A gear rack 2,262 mm long is screwed along an aluminium ram, and the ram's wall is too thin for threads. Give the screws something to pull on inside the ram's T-slot.

The slot's mouth is 8.2 mm wide and its lip 4.5 mm thick. Behind the lip it is 16.5 mm wide for a depth of 6.5 mm, then narrows to a floor 14 mm below the ram's face. It is open at the top end. The rack has 18 holes for M6 screws, 125.66 mm apart, on the slot's centre line; the screws reach 13 mm below the ram's face. The pinion pushes along the rack with up to 7.6 kN. One ram per machine, 40 machines a year.

Eighteen loose slot nuts would each have to be found through the rack's holes. One long strip brings all the threads into place at once, so I use a flat bar with 18 M6 threads at the rack's own pitch.

At 16 x 6 mm it slides into the 16.5 x 6.5 mm space with half a millimetre to spare each way. The screws pass right through it and end 1 mm above the slot's floor, so all 6 mm of thread is used.

Friction carries the pinion's push. Shared evenly it would be 7,600 N / 18 = 422 N a screw, but the screws nearest the pinion take most of it, so all are tightened fully. At 10 N m an M6 screw of class 8.8 pulls about 9 kN and holds 1.35 kN at a friction of 0.15: the six nearest hold 8.1 kN. Steel threads take that: 6 mm of M6 in S235 strips at about 15 kN.

The strip is 2,250 mm long, 57 mm past the last hole at each end and hidden under the rack. It is sawn from bright-drawn S235 flat, drilled and tapped in a jig, and oiled. Hot-rolled flat may be 0.75 mm over its width, and would jam in the slot.

The part in CadQuery (millimetres):

```python
"""Rack strip, along x, with its screws on y = 8. Its z points out of the slot, and the ram's face is at z = 10.5."""

import math
import cadquery as cq

RACK_PITCH = 40 * math.pi  # from screw to screw
length = 2250
hole_at = 8
screw = 6
holes = 18
nut_width = 16
nut_thick = 6

result = (
    cq.Workplane("XY", origin=(0, hole_at, 0))
    .box(length, nut_width, nut_thick, centered=(True, True, False))
    .faces(">Z")
    .workplane()
    .rarray(RACK_PITCH, 1, holes, 1)
    .hole(screw)
)
```
